This is the closed pressure shell of a double-acting air cylinder on a vacuum valve. It hangs on a flat steel flange, whose face is the datum.

- Flange: six M2 screws on 59 mm, reaching 5 mm past the face
- Cylinder head: 51.96 mm across, 8 mm long, centres the shell; 52 × 1.5 mm O-ring next to the flange; a groove round it, from 3.5 to 6.5 mm, and two 2 mm holes lead the first port's air on to the piston
- Piston: 49.6 mm across, 11 mm long, for a 50 mm bore; its seal is 50.8 mm across before entry
- Travel: from the head's end at 8 mm, stopped by the shell after 22.5 mm; a 7 mm screw head stands 3 mm out of the piston's back
- Air elbows: M5, 4 mm stud on a 1 mm sealing ring; in one line midway between two screws, at 5 and 42.2 mm
- Pressure: 5.5 bar
- Temperature: up to 100 °C
- Room: 80 mm across, 80 mm long
- Mass: up to 150 g
- Quantity: 400 a year

I turn the shell from aluminium 6061-T6, then mill the port seats and hard anodise it black. It weighs about 116 g, where steel would weigh 340 g.

The mouth is a 52 mm register for the head, with a wider step that the flange closes round the O-ring. The first port opens into this register, so the piston's seal passes it without touching. A cone from 51.2 to 50 mm then leads the seal into the bore.

The piston stops on a ledge at 8 + 11 + 22.5 = 41.5 mm. Behind it a pocket 3.5 mm deep clears the screw head by 0.5 mm and takes air from the second port.

Pressure bends the 3 mm end with at most 1.24 × 0.55 × 22² / 3² = 37 MPa. The elbow sets the 4 mm side wall: its stud goes 3 mm into the 3.3 mm left under the second port's seat, clear of the piston.

The screws' centres lie outside the 58 mm body, so the mouth has a 64 mm rim.

CAD program (CadQuery, mm):

```python
"""Cylinder. The front port opens into the head's register, which the piston's seal passes without touching."""

import cadquery as cq

STROKE = 22.5
CYL_D = 58
CYL_L = 48
RIM_D = 64
RIM_L = 9
CYL_CIRCLE = 59
CYL_SCREWS = 6
CYL_SCREW_D = 2
CYL_TAP = 5.8
CYL_BORE = 50
HEAD_D = 52
HEAD_T = 8
PISTON_T = 9
HUB_L = 2
AIR_PORTS, AIR_THREAD, SPOT_D, SPOT_DEPTH = [(5, RIM_D / 2), (42.2, CYL_D / 2)], 5, 9, 0.7


def half_section(points):
    """The sketch of a turned piece, from (radius, z) corners."""
    return cq.Workplane("XZ").polyline(points).close()


CYL_BOLTS = cq.Workplane("XY").polarArray(CYL_CIRCLE / 2, 30, 360, CYL_SCREWS)
PISTON_L = HUB_L + PISTON_T
OPEN_STOP, BAND_L = -HEAD_T - PISTON_L - STROKE, RIM_L + 6
CYL_OUTSIDE = [(CYL_D / 2 - 1, -CYL_L), (CYL_D / 2, 1 - CYL_L), (CYL_D / 2, -BAND_L), (CYL_D / 2 + 0.2, 0.2 - BAND_L),
               (CYL_D / 2 + 0.2, -RIM_L), (RIM_D / 2 - 0.5, -RIM_L), (RIM_D / 2, 0.5 - RIM_L), (RIM_D / 2, 0)]
GLAND_R, GLAND_L = HEAD_D / 2 + 1.15, 2.1  # for the head's seal, closed by the pipe flange
CYL_INSIDE = [(GLAND_R + 0.3, 0), (GLAND_R, -0.5), (GLAND_R, -GLAND_L), (HEAD_D / 2, -GLAND_L), (HEAD_D / 2, -HEAD_T),
              (CYL_BORE / 2 + 0.6, -HEAD_T), (CYL_BORE / 2, -HEAD_T - 2), (CYL_BORE / 2, OPEN_STOP),
              (CYL_BORE / 2 - 3, OPEN_STOP), (CYL_BORE / 2 - 3, 3 - CYL_L)]

cylinder = half_section([(0, -CYL_L), *CYL_OUTSIDE, *CYL_INSIDE, (0, CYL_INSIDE[-1][1])]).revolve(
    360, (0, 0, 0), (0, 1, 0)
)
cylinder = cylinder.cut(CYL_BOLTS.circle(CYL_SCREW_D / 2).extrude(-CYL_TAP))
cylinder = cylinder.cut(CYL_BOLTS.circle(1.6 / 2).extrude(-(CYL_TAP + 1.2)))
for depth, r in AIR_PORTS:
    port = cq.Workplane("YZ", origin=(r - SPOT_DEPTH, 0, -depth))
    cylinder = cylinder.cut(port.circle(SPOT_D / 2).extrude(5))
    cylinder = cylinder.cut(port.circle(AIR_THREAD / 2).extrude(-8))

result = cylinder
```
